- Makes the two jaws of a crate gripper move by equal amounts in opposite directions, so that the row stays in the middle.
- Datum: the axis of a fixed upright pin, and the top of the frame that it stands in.
- Pin: 16 mm in diameter. It takes a plain bush 18 mm outside and 12 mm long, with a flange of 24 x 1 mm that lies on the frame.
- Two ties, one to each jaw. They join the jaws on lines 110 mm either side of the pin, along the jaws' travel.
- Tie ends: rod ends with M10 screws through their balls. The balls' undersides lie 11 mm above the frame.
- Travel: 100 mm a jaw, from 49 mm on one side of the pin to 51 mm on the other. The first 10 mm are used only when the jaws shut without crates.
- Load: the row pushes sideways with 1 kN as the robot swings, half of it in each tie.
- 300 a year; wet hall.

A straight lever with its pivot in the middle gives equal and opposite travel. I set the tie points 115 mm from the pivot. Over the jaws' travel the lever turns by some 52°, and its ends stay between 103 and 115 mm from the pin's line, close to the ties' 110 mm. The ties so run nearly straight.

Between the bush's flange and the balls there are 10 mm, and that is the thickness. The bush is pressed into a reamed 18 mm hole. The ends are tapped M10 right through, so no nut hangs below, where the frame is.

Half a kilonewton at 115 mm is 58 Nm. The middle is 38 mm wide less the 18 mm hole, and the stress there is 27 MPa. Toward the ends, where the moment falls, the lever narrows to 22 mm.

It is laser-cut from S355 plate, reamed and tapped in a jig, tumbled and zinc-plated.

The part in build123d (millimetres):

```python
"""Jaw lever, about the pin's axis. z = 0 is its underside, 1 mm above the frame's top."""

import math
from typing import NamedTuple
from build123d import *

LEAD_IN = 0.8
Z = Vector(0, 0, 1)
THREAD_PITCH = {3: 0.5, 4: 0.7, 5: 0.8, 6: 1, 8: 1.25, 10: 1.5, 12: 1.75, 16: 2, 20: 2.5, 24: 3}
HEAD = {3: 5.5, 4: 7, 5: 8.5, 6: 10, 8: 13, 10: 16, 12: 18, 16: 24}  # ISO 4762
COUNTERSINK = 2.24  # ISO 10642: head across over thread


class Holes(NamedTuple):
    """Like holes, each from its spot against the way out. depth: of the wall, or of the thread or the full diameter in a blind hole."""
    spots: list
    out: Vector
    d: float
    depth: float
    blind: bool = False
    tapped: bool = False
    reamed: bool = False
    sunk: float = 0  # depth of a counterbore
    cone: bool = False  # countersunk
    screw: int = 0
    pitch: float = 0

    @property
    def drill_d(self):
        return self.d - self.pitch if self.tapped else self.d - 0.2 if self.reamed else self.d

    @property
    def drill_depth(self):
        return self.depth + self.blind * (3 * self.pitch if self.tapped else 0.6 * self.reamed)

    @property
    def mouth_d(self):
        return HEAD[self.screw] + 2 if self.sunk else COUNTERSINK * self.screw

    def tool(self):
        r, core, over = self.d / 2, self.drill_d / 2, 0.5 if self.sunk or self.cone else 2
        mouth = [(r, over)]
        if self.sunk:
            mouth = [(self.mouth_d / 2, over), (self.mouth_d / 2, -self.sunk), (r, -self.sunk)]
        if self.cone:
            mouth = [(self.mouth_d / 2 + over, over), (r, r - self.mouth_d / 2)]
        end = [(r, -self.depth), (0, -self.depth)]
        if self.blind:
            end = [(r, -self.depth), (core, -self.depth), (core, -self.drill_depth)] if self.tapped else [(r, -self.drill_depth)]
            end.append((0, -self.drill_depth - core * math.tan(math.radians(31))))
        return lathed([(0, over), *mouth, *end])


class Pocket(NamedTuple):
    """A milled pocket, whose outline lies on the plane of its floor. stock: the most that stands inside its wall before."""
    floor: Plane
    circles: list
    depth: float
    stock: float

    @property
    def out(self):
        return self.floor.z_dir

    def solid(self):
        rims = [outline(self.circles, z, grow).outer_wire() for z, grow in ((0, 0), (self.depth - LEAD_IN, 0), (self.depth, LEAD_IN))]
        return self.floor * Solid.make_loft(rims, ruled=True)


def tapped(spots, out, size, depth, blind=True, pitch=0):
    return Holes(spots, out, size, depth, blind, tapped=True, screw=size, pitch=pitch or THREAD_PITCH[size])


def grid(xs, ys, zs):
    return [(x, y, z) for x in xs for y in ys for z in zs]


def both(size, middle=0):
    return middle - size, middle + size


def standing(spot, out):
    return Plane(Vector(spot), z_dir=out).location


def machine(*features):
    """Cuts holes, seats, flats, grooves and pockets out of the piece that is being built."""
    for feature in features:
        if isinstance(feature, Pocket):
            add(feature.solid(), mode=Mode.SUBTRACT, clean=False)
        else:
            tool = feature.tool()
            add([standing(spot, feature.out) * tool for spot in feature.spots], mode=Mode.SUBTRACT, clean=False)


def half_section(points):
    """The face that (radius, z) points enclose."""
    return Face(Wire.make_polygon([(r, 0, z) for r, z in points]))


def lathed(points, blend=0):
    face = half_section(points)
    if blend:
        face = face.fillet_2d(blend, [v for v in face.vertices() if v.X > 0])
    return Solid.revolve(face, 360, Axis.Z)


def outline(circles, z=0.0, grow=0.0):
    """The face inside a line laid anticlockwise round circles (x, y, radius). A negative radius is a hollow curve, 0 a sharp corner, and a radius alone an arc that touches both neighbours."""
    def circle(before, this, after):
        if isinstance(this, tuple):
            return Vector(*this[:2], z), this[2] + grow
        a, b, to_a, to_b = Vector(*before[:2], z), Vector(*after[:2], z), abs(this - before[2]), abs(this - after[2])
        way = (b - a).normalized()
        along = (to_a ** 2 - to_b ** 2) / (2 * (b - a).length) + (b - a).length / 2
        return a + way * along + Z.cross(way) * math.copysign(math.sqrt(to_a ** 2 - along ** 2), this), this + grow

    circles = [circle(*three) for three in zip(circles[-1:] + circles, circles, circles[1:] + circles[:1])]
    if len(circles) == 1:
        return Face(Wire.make_circle(circles[0][1], Plane(circles[0][0])))
    pairs = list(zip(circles, circles[1:] + circles[:1]))
    ways = [math.atan2((b - a).Y, (b - a).X) + math.asin(round((ra - rb) / (b - a).length, 12)) for (a, ra), (b, rb) in pairs]
    right = lambda way: Vector(math.sin(way), -math.cos(way))
    edges = []
    for ((a, ra), (b, rb)), before, way in zip(pairs, ways[-1:] + ways, ways):
        if ra:
            turn = (way - before) % math.tau - math.tau * (ra < 0)
            edges.append(Edge.make_three_point_arc(*(a + right(before + turn * t) * ra for t in (0, 0.5, 1))))
        if (b - a).length - abs(ra - rb) > 1e-6:
            edges.append(Edge.make_line(a + right(way) * ra, b + right(way) * rb))
    return Face(Wire(edges))


def plate_piece(circles, thickness, *features):
    with BuildPart() as piece:
        extrude(outline(circles), thickness, dir=Z)
        machine(*features)
    return piece.part


JAW_LEVER_ARM = 115
JAW_LEVER_THICKNESS = 10
LEVER_BUSH = (16, 18, 12, 24, 1)  # bore, outside, length, and its flange's diameter and thickness
JAW_LEVER = [(JAW_LEVER_ARM, 0, 11), (0, 0, 19), (-JAW_LEVER_ARM, 0, 11), (0, 0, 19)]
JAW_LEVER_HOLES = [Holes([(0, 0, 0)], -Z, LEVER_BUSH[1], JAW_LEVER_THICKNESS, reamed=True), tapped(grid(both(JAW_LEVER_ARM), [0], [JAW_LEVER_THICKNESS]), Z, 10, JAW_LEVER_THICKNESS, blind=False)]


def point(frame, *spot):
    return tuple(round(v, 4) for v in (frame * Pos(*(spot or (0, 0, 0)))).position)


def way(frame, direction):
    return tuple(round(v, 7) for v in ((frame * Pos(Vector(direction))).position - frame.position).normalized())


def end(on, by, frame, spot, out, **more):
    return {"on": on, "by": by, "at": point(frame, *spot), "out": way(frame, out), **more}


result = plate_piece(JAW_LEVER, JAW_LEVER_THICKNESS, *JAW_LEVER_HOLES)
```
